A drone's boom and outer wing slide onto an aluminium tube, 38.1 mm outside with a 2.7 mm wall, and each is locked by one M6 screw from above. The tube has two 6.6 mm holes in its top for these screws, 265 and 357 mm from its end. Design the piece inside the tube that the screws thread into. It is bonded in for good, has to be pushed in from the tube's end and turned until its threads lie under the holes, and must stay put when the screws are out. The screws only stop the parts sliding off: about 300 N along the tube, from a 10 kg boom at 3 g sideways. Drawn tube varies a little in bore. Two per aircraft, 120 a year.

Threads cut in the tube itself would be only 2.7 mm long. A turned 6061 plug gives 6.7 mm, and one plug serves both screws, which are 92 mm apart.

It is 116 mm long and 32.34 mm across, which leaves 0.18 mm all round for glue and for the scatter in the tube's bore. Only the 25 mm at each end needs full diameter. Between them it is turned down to 23 mm over a 19 mm bore, which saves about 70 g. The two ends still give some 5,000 mm² of bond, so 300 N is a trivial 0.06 MPa.

Two 3 mm holes in each end face, in line with the threads, take a pegged rod. With it the plug can be pushed 250 mm down the tube and turned to the right angle.

CAD program (build123d, mm):

```python
"""Main tube plug. Tapped for the boom's and the outer wing's lock screws. A pegged setting rod runs it in and turns it; two waxed screws hold it under the tube's holes while the glue sets"""

import math
from collections import namedtuple
from build123d import *

Tube = namedtuple("Tube", "x z d wall sleeve reach")
TUBES = {"Main": Tube(-107, 19.5, 38.1, 2.7, 41.275, 300), "Rear": Tube(-352, 14, 19.05, 1.5, 22.225, 154)}
BOOM_LOCK_Y = 806
PANEL_LOCK_Y = 898
PLUG_LENGTH, PLUG_GLUE, PLUG_PEG = 116, 0.18, (3, 3)  # the glue line takes up the scatter of drawn tube; peg holes: diameter, depth
PLUG_LAND, PLUG_WAISTS = 25, {"Main": 23, "Rear": 9}  # length of each tapped end, and the diameter between them


def sin(angle):
    return math.sin(math.radians(angle))


def tan(angle):
    return math.tan(math.radians(angle))


def facing(origin, z_dir, x_dir=(1, 0, 0)):
    z, x = Vector(z_dir).normalized(), Vector(x_dir)
    x = x if abs(x.normalized().dot(z)) < 0.99 else Vector(0, 1, 0)
    return Plane(origin, x - z * x.dot(z), z).location


def upward(wire):
    face = Face(wire)
    return face if face.normal_at().Z > 0 else -face


def outline(*corners):
    """A face in XY with straight sides; a corner is (x, y) or (x, y, radius)."""
    edges, ends = [], []
    for before, here, after in zip(corners[-1:] + corners[:-1], corners, corners[1:] + corners[:1]):
        at, radius = Vector(*here[:2]), here[2] if len(here) > 2 else 0
        a, b = (Vector(*before[:2]) - at).normalized(), (Vector(*after[:2]) - at).normalized()
        half = a.get_angle(b) / 2
        ends.append((at + a * (radius / tan(half)), at + (a + b).normalized() * (radius / sin(half) - radius), at + b * (radius / tan(half))) if radius and half < 89.9 else (at, at, at))
    for (start, middle, end), following in zip(ends, ends[1:] + ends[:1]):
        if (end - start).length > 1e-6:
            edges.append(Edge.make_three_point_arc(start, middle, end))
        if (following[0] - end).length > 1e-6:
            edges.append(Edge.make_line(end, following[0]))
    return upward(Wire(edges))


def bore(frame, d, depth, above=0.0):
    """A hole that enters at the frame's origin and runs down its Z."""
    return Solid.make_cylinder(d / 2, depth + above, Plane(frame * Pos(0, 0, -depth)))


def turned(*profile):
    """A round piece about Z from its (radius, z) corners."""
    with BuildPart() as piece:
        with BuildSketch(Plane.XZ):
            add(outline(*profile))
        revolve(axis=Axis.Z)
    return piece.part


def trimmed(body, *openings):
    with BuildPart() as piece:
        add(body)
        for opening in openings:
            add(opening, mode=Mode.SUBTRACT)
    return piece.part


def lock_holes(d, diameter, depth, places):
    """Cross holes in a tube that lies along Z, from its +X side."""
    return [bore(facing((d / 2, 0, z), (1, 0, 0)), diameter, depth, 1) for z in places]


PLUG_Y = (BOOM_LOCK_Y + PANEL_LOCK_Y) / 2


def plug_profile(name):
    t = TUBES[name]
    radius, hole, end = t.d / 2 - t.wall - PLUG_GLUE, 9.5 if name == "Main" else 0, PLUG_LENGTH / 2
    half = [(PLUG_WAISTS[name] / 2, end - PLUG_LAND), (radius, end - PLUG_LAND), (radius, end - 0.8), (radius - 0.8, end), (hole, end)]
    return [*((r, -z) for r, z in half[::-1]), *half]


def plug_pegs(name):
    """In both ends, in line with the threads."""
    (hole, _), _, (radius, _), *_ = plug_profile(name)
    return [facing((way * round((hole + radius) / 2), 0, end * PLUG_LENGTH / 2), (0, 0, end)) for way in (-1, 1) for end in (-1, 1)]


name = "Main"

d = TUBES[name].d
threads = lock_holes(d, 6, d / 2 if name == "Main" else d, (BOOM_LOCK_Y - PLUG_Y, PANEL_LOCK_Y - PLUG_Y))

result = trimmed(turned(*plug_profile(name)), *threads, *(bore(seat, *PLUG_PEG) for seat in plug_pegs(name)))
```
